**Background:** when a cleaning robot's bumper is pushed in, a small lever must report it to a light barrier, and a spring must push the bumper out again through the same lever.

**Datum:** the axis of a fixed post, at its shoulder. x points outward, y to the rear, z up.

- The post is 5.0 to 5.2 in diameter. The next part sits at z 9.
- Bumper: inner face at radius 142.5 about (-24.7, 128). It is to be touched near x 29 and moves 3 mm to the rear.
- Compression spring: inside diameter 4.2, axis at x 25.3, z 3.5; its far end rests at y 16. It pushes 0.9 to 1.6 N.
- Light barrier: beam through (16, 16), slot 5 wide, open from z 9 to 16.5. The slot runs at 45°, square to the line from the post. The beam must clear by half stroke.
- Dry, dusty, thousands of knocks.
- 50,000 a year.

The lever rubs on its post and on the bumper without grease, so it is acetal, injection moulded.

- **Pivot:** a 5.5 bore gives 0.3 to 0.5 mm of play. The hub is 8.8 high in the 9 mm space, so it turns freely but cannot climb off.
- **Arm:** 3.4 deep and 6.5 high. It ends in a round nose of radius 2.5, 29.3 from the axis, which slides on the bumper's curve. 3 mm of travel turns it about 6°.
- **Spring peg:** 3.4 across and 3 long, almost behind the nose, so the spring's force passes nearly straight to the bumper.
- **Flag:** it stands up to z 14.5 at (16, 16), 22.6 from the axis, and is 2.2 wide along its path. Half of that, 1.1 mm, is covered after 1.1 x 29.3 / 22.6 = 1.4 mm of bumper travel, just under half stroke. It is 1.6 thick in the 5 mm slot.

The mould parts at z 3.5, through the peg's axis, so the peg needs no slide.

The part in CadQuery (millimetres):

```python
"""Left paddle. Its nose lies on the bumper, and its flag stands in a light barrier."""

import math
import cadquery as cq

DRAFT = 1
RIB_DRAFT = 0.6
BOSS_S = 5
BUMPER_R = 145
PADDLE_AT, PADDLE_Z = (24.7, -128), 31
NOSE, FLAG, PADDLE_SPRING = 54, (16, 16), (50, -126.5, -112, 34.5)  # spring: x, y of its ends, z
EYE_Z = 40
BOARD_Z = 50

(px, py), (spring_x, spring_y, _, spring_z) = PADDLE_AT, PADDLE_SPRING
nose = (NOSE - px, -math.sqrt((BUMPER_R - 2.5 - 2.5) ** 2 - NOSE ** 2) - py)
back, z = spring_y - py, spring_z - PADDLE_Z


def arm(height):
    """The arm with its nose and flag, from the parting plane up or down; it shrinks on the way."""
    return (
        cq.Workplane("XY", origin=(0, 0, z))
        .circle(4.8).extrude(height, taper=DRAFT)
        .moveTo(nose[0] / 2, back - 1.7).rect(nose[0], 3.4).extrude(height, taper=DRAFT)
        .moveTo(*nose).circle(2.5).extrude(height, taper=DRAFT)
        .moveTo(FLAG[0] - 3, FLAG[1] / 2 + 0.5).rect(3, FLAG[1] + 1).extrude(height, taper=DRAFT)
        .moveTo(FLAG[0] - 1.5, FLAG[1]).rect(5, 3).extrude(height, taper=DRAFT)
    )


boss = (
    cq.Workplane("XY", origin=(0, 0, z))
    .circle(4.2)
    .extrude(EYE_Z - PADDLE_Z - 0.2 - z, taper=DRAFT)
)

# The flag's rib: 2.2 x 1.6, turned by 45 degrees, with one corner cut off flush with the arm
a, b = (1.1 + 0.8) / math.sqrt(2), (1.1 - 0.8) / math.sqrt(2)
rib = (
    cq.Workplane("XY", origin=(*FLAG, z))
    .polyline([(1, 1 - a - b), (1, a - b - 1), (-b, a), (-a, b), (b, -a)])
    .close()
    .extrude(BOARD_Z - PADDLE_Z - 4.5 - z, taper=RIB_DRAFT)  # it clears the beam at half the stroke
)

spring_pin = (
    cq.Workplane(cq.Plane(origin=(spring_x - px, back - 1, z), xDir=(-1, 0, 0), normal=(0, 1, 0)))
    .circle(1.7)
    .extrude(4, taper=3)
)

# Cored hole with a lead-in at the mouth
r, lead, end = (BOSS_S + 0.5) / 2, 0.3, EYE_Z - PADDLE_Z
bore = (
    cq.Workplane("XZ")
    .polyline([(0, 0), (r + lead, 0), (r, lead), (r, end), (0, end)])
    .close()
    .revolve(360, (0, 0, 0), (0, 1, 0))
)

result = arm(3).union(arm(-z)).union(boss).union(rib).union(spring_pin).cut(bore)
```
